Please design the floor of an OSFP cage's port. It closes a three-sided sheet-metal body from below and is pushed on upward. Measure back from the mouth and up from the board, in mm.

- Port floor at 1.05. The sink presses the module on it with up to 36 N.
- Body walls: 0.25 thick, 23.38 over their outsides. Each has three barbs, 1.6 wide and 0.3 proud, at 13, 39.6 and 66.2, with free ends pointing up at 4.8.
- Wall pins with shoulders 2 wide pass down every 8 from 12 to 68.
- The walls' lower edges are at 0.8 for the first 1.7, then at 1.15 to 7.7, at 1.4 to 72.3 and at 1.15 to 73.45. Behind that the walls reach the board.
- The first 7.5 goes through the panel: nothing outside the walls there.
- A latch works in the right wall: keep its outside clear from 21.5 to 24, above 3.
- A shield spring's three tabs, 2.1 wide, pass the floor at 10.3, at 0 and ±8.8.
- Behind 74.5 a connector needs the board. Close the gap in front of it; four plated 1.15 holes lie at 73.9, 5 apart. No press reaches them.

Range −40 to +85 °C; 200,000 a year.

A channel does this: a floor with two upturned flanges that snap over the barbs. It is half-hard stainless 304 strip, 0.25 thick, from a progressive die.

The flanges lie outside the walls and rise to 6.2 above the board. Their top edges flare by 0.15 to lead them over the barbs. Windows of 2 × 1.4 take the 1.6 barbs, and six of them share the 36 N, 6 N each. The flanges begin at 8.1, behind the panel, and the right one is notched from 21 to 24.6 for the latch.

Slots 2.3 long let the 2 mm pin shoulders through. They run through the bends, because the pins come down exactly there. The slots' inner ends stand 0.05 inside the walls and back them.

At 74 the floor turns down as a lip to the board and closes the gap before the connector. Its four pins are plain, 0.8 wide and 1.6 long, so they slip into the 1.15 holes without force.

The model, in FreeCAD:

```python
"""Bottom shell. The mouth is at y = 0, the board's face at z = 2.2."""

import math

import FreeCAD as App
import Part
from FreeCAD import Vector

T = 0.25
R = T  # inside bend radius
PORT_W, PORT_H = 22.88, 13.3  # OSFP cage
FLOOR = 3.25
MIDDLE = FLOOR + PORT_H / 2
BOARD = MIDDLE - 14.7 / 2 - 0.35  # the host board's face, 0.35 under the OSFP panel cut-out
WALL = (PORT_W + T) / 2  # middle plane of a side wall
SIDE = WALL + T / 2  # its outer face
LAP = WALL + T  # middle plane of the flanges that lie on it
ROOF_W = PORT_W - 2 * R  # flat between the bends
RELIEF = 0.4  # slot beside a bend
PLAY = 0.15  # round a tab in its window
SNUG = 0.05  # between a wall and what backs or traps it
SHOULDER = 2
FRONT_PINS = [12 + 8 * i for i in range(8)]
CROSS_PINS = [-7.5 + 5 * i for i in range(4)]  # on the floor's lip
STOP_Y = 68.5
LATCH_END = 24.6
BARB_Y, BARB_TOP = (13, 39.6, 66.2), 7
EYELET_W, EYELET_H = 2, 1.4  # the window that takes a barb
FLANGE_Y, FLOOR_END, FLANGE_TOP = 8.1, 73.3, 8.4
NOSE_STEP, TAIL_STEP = (10.7, 4.5), (STOP_Y, 7.2)
FLARE = math.atan2(0.15, 0.6)  # the flanges' edges lean out
MITRE = T / 2 * math.tan(FLARE / 2)
LEAN_X, LEAN_Z = T / 2 * math.cos(FLARE), T / 2 * math.sin(FLARE)
CHANNEL = [  # half the section: x, z and corner radius
    (LAP + T / 2, FLOOR - T, R + T),
    (LAP + T / 2, FLANGE_TOP - 0.6 - MITRE, R),
    (LAP + 0.15 + LEAN_X, FLANGE_TOP - LEAN_Z, 0),
    (LAP + 0.15 - LEAN_X, FLANGE_TOP + LEAN_Z, 0),
    (LAP - T / 2, FLANGE_TOP - 0.6 + MITRE, R + T),
    (LAP - T / 2, FLOOR, R),
]
NOTCH_Y, NOTCH_Z = 21, 5
PIN_SLOT_L, PIN_SLOT_TOP = SHOULDER + 2 * PLAY, FLOOR + R + PLAY
BACKING = PORT_W / 2 - SNUG  # the ends of the pin slots and of the lip keep the walls apart
LIP_Y = FLOOR_END + 0.7  # a pinned lip closes the connector's bay to the board
LIP_PIN = [(0.25, 0.6, 0.2), (0.4, 1.2, 1), (0.4, BOARD, 0)]  # plain EMI pins that slip into their holes, as no press reaches the floor
LIP = [
    (FLOOR_END, FLOOR - T, 0),
    (LIP_Y - T, FLOOR - T, R),
    (LIP_Y - T, BOARD, 0),
    (LIP_Y, BOARD, 0),
    (LIP_Y, FLOOR, R + T),
    (FLOOR_END, FLOOR, 0),
]
NOSE_END, EAR_Y = FLANGE_Y - RELIEF, FLOOR_END - 1  # the floor's nose and ears stop under the walls' feet
TOE = 1.7  # the walls' toes bear on the floor's edges and keep the mouth open
HOOK_Y, HOOK_L, HOOK_W = 10.1, 0.5, 2.4  # slots in the floor; the shield spring's tabs pass them and are folded forward
WIDE = {"width": 22.2, "fingers": 8, "pitch": 2.85, "hooks": (-8.8, 0, 8.8)}


def prism(corners, direction):
    """An extruded outline, each corner given with its radius."""
    points = [point for point, radius in corners]
    body = Part.Face(Part.makePolygon(points + points[:1])).extrude(direction)
    for point, radius in corners:
        if radius:
            middle = point + direction * 0.5
            edge = min(body.Edges, key=lambda e: e.CenterOfMass.distanceToPoint(middle))
            body = body.makeFillet(radius, [edge])
    return body


def both_sides(half):
    """A half outline, led in by its mirror image."""
    return [(-a, *rest) for a, *rest in half[::-1]] + half


shell = prism(
    [(Vector(x, FLOOR_END, z), radius) for x, z, radius in both_sides(CHANNEL)],
    Vector(0, FLANGE_Y - FLOOR_END, 0),
)

# stepped flanges, with windows for the barbs
steps = [
    Part.makeBox(2 * PORT_W, FLANGE_Y, FLANGE_TOP, Vector(-PORT_W, y, z))
    for y, z in [(NOSE_STEP[0] - FLANGE_Y, NOSE_STEP[1]), TAIL_STEP]
]
windows = [
    Part.makeBox(
        2 * PORT_W, EYELET_W, EYELET_H, Vector(-PORT_W, y - EYELET_W / 2, BARB_TOP - EYELET_H)
    )
    for y in BARB_Y
]
shell = shell.cut(steps).cut(windows)

# notch at the low latch's tip
notch = Part.makeBox(PORT_W, LATCH_END - NOTCH_Y, FLANGE_TOP, Vector(0, NOTCH_Y, NOTCH_Z))
shell = shell.cut(notch)

# slots through the bends, for the pins and the ears
slot_h = PIN_SLOT_TOP - FLOOR + T
pin_slots = [
    Part.makeBox(1, PIN_SLOT_L, slot_h, Vector(x, y - PIN_SLOT_L / 2, FLOOR - T))
    for x in (-BACKING - 1, BACKING)
    for y in FRONT_PINS
]
ear_slot_w = 2 * SIDE - ROOF_W
ear_slots = [
    Part.makeBox(
        ear_slot_w,
        FLOOR_END - EAR_Y + RELIEF,
        slot_h,
        Vector(side * SIDE - ear_slot_w / 2, EAR_Y - RELIEF, FLOOR - T),
    )
    for side in (-1, 1)
]
shell = shell.cut(pin_slots).cut(ear_slots)

# nose and ears
for width, start, end in [
    (PORT_W, 0, NOSE_END),
    (2 * SIDE, TOE + PLAY, NOSE_END),
    (ROOF_W, 0, FLANGE_Y),
    (2 * SIDE, EAR_Y, FLOOR_END),
]:
    shell = shell.fuse(Part.makeBox(width, end - start, T, Vector(-width / 2, start, FLOOR - T)))

hook_slots = [
    Part.makeBox(HOOK_W, HOOK_L, T, Vector(x - HOOK_W / 2, HOOK_Y, FLOOR - T))
    for x in WIDE["hooks"]
]
shell = shell.cut(hook_slots)

lip = prism([(Vector(-BACKING, y, z), radius) for y, z, radius in LIP], Vector(2 * BACKING, 0, 0))
shell = shell.fuse(lip)

# the lip's EMI pins
pin = prism(
    [(Vector(x, LIP_Y, z), radius) for x, z, radius in both_sides(LIP_PIN)],
    Vector(0, -T, 0),
)
for x in CROSS_PINS:
    shell = shell.fuse(pin.translated(Vector(x, 0, 0)))

result = shell.removeSplitter()
Part.show(result)
```
